Workpieces are laid by hand on a moving plate: an aluminium frame with a flat top, which is this part. Datum: the middle of the frame, x to the right, y to the back.

- Frame: 2180 x 1100 mm outside. Beams 35 mm wide at y = ±532.5; ribs 35 mm wide at x = ±214.5, ±643.5 and ±1072.5. All have a groove for M6 nuts along the top.
- Edge strips 1 mm thick cover the front and back edges, flush with the frame.
- Fences are screwed through the top with M6, at y = 532.5: x = -355, -305, -55, 470 and 995; at x = 1072.5: y = -270, 60 and 390.
- Load: 500 N, spread out.
- Parts slide over it, so nothing may stand up. Resin drips and water must not harm it.
- 80 a year.

Resin, water and sliding parts call for a hard, sealed sheet. I choose 6 mm phenolic laminate, routed to shape and drilled on the same table.

It measures 2180 x 1098 mm, which leaves 1 mm at front and back for the edge strips. The corners have a 2 mm radius.

Eleven countersunk M6 screws hold it: four along the front beam, two on the back beam and one at the middle of each rib but the last. The fences' eight plain 6.6 mm holes clamp the rest of the back edge and the last rib. The countersinks are 3.4 mm deep, so the heads lie flush with 2.6 mm of laminate below.

Between ribs the clear span is 394 mm. With 500 N spread evenly, the sheet sags about 0.4 mm there. A heavy part on small feet would sag it more, so such parts belong over a rib.

The model, in CadQuery:

```python
"""Plate panel."""

import cadquery as cq

CLEAR = {3: 3.4, 4: 4.5, 5: 5.5, 6: 6.6, 8: 9, 10: 11, 12: 13.5}
PLATE_W = 2180
PLATE_D = 1100
PLATE_BEAM = (35, 70)
PANEL_T = 6
PLATE_EDGE_X, PLATE_EDGE_Y = (PLATE_W - PLATE_BEAM[0]) / 2, (PLATE_D - PLATE_BEAM[0]) / 2
PLATE_RIBS = [PLATE_EDGE_X * k / 5 for k in range(-5, 6, 2)]
PANEL_SCREWS = [(x, y) for x in (-1000, -340, 340, 1000) for y in (-PLATE_EDGE_Y,)] + [(-1000, PLATE_EDGE_Y), (-650, PLATE_EDGE_Y)] + [(x, 0) for x in PLATE_RIBS[:-1]]
FENCE_END = 25
FENCES = {"Short fence": (100, (-330, PLATE_EDGE_Y), 0), "Long fence": (1100, (470, PLATE_EDGE_Y), 0), "Side fence": (710, (PLATE_EDGE_X, 60), 90)}  # length, middle, turn


def fence_holes(name):
    length = FENCES[name][0]
    count = 2 + length // 600
    return [(length - 2 * FENCE_END) * (k / (count - 1) - 0.5) for k in range(count)]


def fence_screws(name):
    _, (x, y), turn = FENCES[name]
    return [(x, y + u) if turn else (x + u, y) for u in fence_holes(name)]


panel = (
    cq.Workplane("XY")
    .box(PLATE_W, PLATE_D - 2, PANEL_T, centered=(True, True, False))
    .edges("|Z")
    .fillet(2)
    .faces(">Z")
    .workplane()
    .pushPoints(PANEL_SCREWS)
    .cskHole(CLEAR[6], 2 * 1.12 * 6, 90)  # For ISO 10642 heads.
    .faces(">Z")
    .workplane()
    .pushPoints([p for name in FENCES for p in fence_screws(name)])
    .hole(CLEAR[6])
)

result = panel
```
